Arms and legs of a hand-posed figure each hang on a ball joint. The part to design is the ball with its shank; at four per figure, 800 are needed a year.
- Datum: ball centre; z along the shank, toward the limb.
- The ball sits in a 7 mm nylon socket made of two halves, whose hubs leave a gap of 4.0 mm and reach 4.2 mm from the centre. The shank sweeps through that gap.
- A 2 mm hardened dowel, 10 mm long, must stay fixed across the ball along y and stand out 7 mm from its centre.
- The limb has a hexagonal pocket, 4.92 mm across flats, corners along x. It begins 13 mm from the centre on legs and 15 mm on arms, and ends at 18 mm. An M2 screw comes up through its floor.
- Between 5.7 and 10.7 mm from the centre, the shank lands on a stop face that lies 2.8 mm off its axis.
- Worst load: 5 N across the foot, 178 mm from the ball.
- The shank shows, indoors.

The neck decides the material. It has to pass a 4.0 mm gap with some room to lean, so I make it 3.2 mm. The worst push bends it with 5 × 178 = 890 N·mm; over π × 3.2³ / 32 = 3.2 mm³ that is 277 MPa. Brass would be near yielding. Tempered 42CrMo4 stands about 900 MPa, and a 0.6 mm fillet eases the step to the ball.

Ball, neck and shank are turned in one piece, then the hexagon is milled 5 mm across flats. That is 0.08 mm over the pocket, so it presses in and keys the limb without play. Its corners are turned down to 5.6 mm, which gives the stop a rounded surface 2.8 mm off the axis. The end is tapped M2, 4.5 mm deep, for the screw that draws it home.

The dowel's hole crosses the ball square to two flats, so the hexagon sets its direction. It is reamed to 1.98 mm for a press fit. Nickel plating keeps the visible steel bright.

The part in build123d (millimetres):

```python
"""Long ball stud."""

import math
from build123d import *

SCREW_D = 2
BALL_D, NECK_D, NECK_FILLET, NECK_END, STUD_AF, STUD_TAP = 7, 3.2, 0.6, 4.5, 5, 4.5
LONG_STUD = 18
STUD_CORNERS = 5.6
DOWEL_HOLE = 1.98
X, Y, Z = Vector(1, 0, 0), Vector(0, 1, 0), Vector(0, 0, 1)
CUT = Mode.SUBTRACT
UP = (Align.CENTER, Align.CENTER, Align.MIN)
FLAT = {"x": Plane.YZ, "y": Plane.XZ, "z": Plane.XY}


def wide(half, centre=0):
    return centre - half, centre + half


def prism(axis, span, sketch, edge=0, mode=Mode.ADD):
    """The sketch, extruded over span along the axis, with both rims chamfered by edge."""
    low, high = sorted(span)
    start = FLAT[axis].offset(-high if axis == "y" else low)
    solid = extrude(start * sketch, amount=high - low, dir=start.z_dir, mode=Mode.PRIVATE).solid()
    if edge:
        ends = solid.faces().filter_by(start).sort_by(Axis(start.origin, start.z_dir))
        solid = solid.chamfer(edge, None, [*ends[0].edges(), *ends[-1].edges()])
    add(solid, mode=mode)


def disc(axis, span, centre, radius, edge=0, mode=Mode.ADD):
    with BuildSketch() as outline, Locations(tuple(centre)):
        Circle(radius)
    prism(axis, span, outline.sketch, edge, mode)


def facing(at, way, across=None):
    way = Vector(way).normalized()
    across = Vector(across) if across else X if abs(way.X) < 0.7 else Y
    return Plane(Vector(at), across - way * across.dot(way), way)


def boss(at, way, diameter, length, mode=Mode.ADD):
    with Locations(facing(at, way)):
        Cylinder(diameter / 2, length, align=UP, mode=mode)


def hole(at, way, diameter, length):
    boss(at, way, diameter, length, CUT)


STUD_DRILL, STUD_DRILL_DEPTH = 1.6, 5.6


def neck_blend():
    """Where the fillet between ball and neck touches each of them, as radius and height."""
    radius, reach = NECK_D / 2 + NECK_FILLET, BALL_D / 2 + NECK_FILLET
    height, share = math.sqrt(reach**2 - radius**2), BALL_D / 2 / reach
    return (radius * share, height * share), (NECK_D / 2, height)


length = LONG_STUD
dowel = True

with BuildPart() as stud:
    with BuildSketch(Plane.XZ):
        with BuildLine():
            (on_ball, on_neck), rim = neck_blend(), STUD_CORNERS / 2
            ThreePointArc((0, -BALL_D / 2), (BALL_D / 2, 0), on_ball)
            RadiusArc(on_ball, on_neck, NECK_FILLET)
            Polyline(on_neck, (NECK_D / 2, NECK_END), (rim, NECK_END + rim - NECK_D / 2), (rim, length - 0.3), (rim - 0.3, length), (0, length), (0, -BALL_D / 2))
        make_face()
    revolve(axis=Axis.Z)
    with BuildSketch(Plane.XY.offset(NECK_END)):
        Circle(BALL_D / 2)
        RegularPolygon(STUD_AF / 2, 6, major_radius=False, mode=CUT)
    extrude(amount=length, mode=CUT)
    hole((0, 0, length), -Z, SCREW_D, STUD_TAP)
    hole((0, 0, length), -Z, STUD_DRILL, STUD_DRILL_DEPTH)
    if dowel:
        disc("y", wide(BALL_D), (0, 0), DOWEL_HOLE / 2, mode=CUT)

result = stud.part
```
